A sample tray is raised and lowered on a miniature rail, and this part holds that rail upright on a flat foot plate. Heights count from the foot's top, x from the rail's centreline to the right as seen from the front: the rail, 12 wide and 75 long, starts at height 0 with M3 screws at 12.5, 37.5 and 62.5; a home sensor takes one M3 screw at x -18.2, height 19; the carriage, 45.4 long and 27 wide (26 at its ends), must be stopped after rising 24.5 mm; and the foot offers two 4.5 mm holes at x ±12, 5 mm behind the rail's mounting plane. Screw heads stand on the foot from 11.2 mm behind that plane, a drawer passes 104 mm above the foot and a glass sipper hangs from it down to 82 mm above the foot, the tray loads the carriage with 20 N at 100 mm in front of the plane, and 300 parts are needed a year.

The rail needs a flat, stiff face square to the foot. I mill a plain block of 6061 aluminium, 44 wide, 79.4 high and 10 thick.

The thickness is set from both sides. Behind, 10 mm leaves 1.2 mm to the screw heads on the foot. Inside, it leaves 3 mm of metal on each side of the two M4 threads that come up from below, 11 mm deep.

The tray's moment is at most 20 x 100 = 2000 N mm. At a rail screw the section is 41 x 10 mm, so the stress is 2000 x 6 / (41 x 10²) = 2.9 MPa. At the foot the block would tip over its front edge, 5 mm from the screws, which pulls each with 2000 / 5 / 2 = 200 N; an M4 screw carries that easily.

An M5 thread at x 11, height 74.15 takes a stop screw. The lower edge of its 8.5 mm head lies at 69.9 mm, where the carriage's top arrives after 24.5 mm. The block's own top, at 79.4 mm, passes 2.6 mm under the sipper, so it must not grow taller.

The part in CadQuery (millimetres):

```python
"""Z upright.

x runs down, y to the right and z to the front; the rail's mounting plane is z = 0.
The foot's top is at x = 22.7, so a height above the foot is 22.7 - x.
"""

import cadquery as cq

CARRIAGE_L = 45.4
RAIL_PITCH = 25
STAGE_X = 22
STOP_HEAD = 8.5
UPRIGHT_T = 10
LIFT = 24.5
RAIL = 75
UPRIGHT_BOLTS = [(-12, 0), (12, 0)]

# Where the rail's screws, the sensor and the stop sit on the block.
end = CARRIAGE_L / 2
middle, count = end - RAIL / 2, (RAIL - 10) // RAIL_PITCH + 1
rail_bolts = [(middle + (k - (count - 1) / 2) * RAIL_PITCH, 0) for k in range(count)]
sensor = (end - 19, -18.2)
stop = (-LIFT - CARRIAGE_L / 2 - STOP_HEAD / 2, 11)

x0 = -LIFT - CARRIAGE_L / 2 - 9.5

# tapped holes are drawn at the thread's size
upright = (
    cq.Workplane("XY", origin=(x0, -STAGE_X, -UPRIGHT_T))
    .box(end - x0, 2 * STAGE_X, UPRIGHT_T, centered=False)
    .edges("|Z")
    .fillet(2)
    .faces(">Z")
    .workplane(origin=(0, 0, 0))
    .pushPoints(rail_bolts + [sensor])
    .hole(3)
    .pushPoints([stop])
    .hole(5)
)

foot_holes = (
    cq.Workplane("YZ", origin=(end, 0, -UPRIGHT_T / 2))
    .pushPoints(UPRIGHT_BOLTS)
    .circle(4 / 2)
    .extrude(-11)
)

result = upright.cut(foot_holes)
```
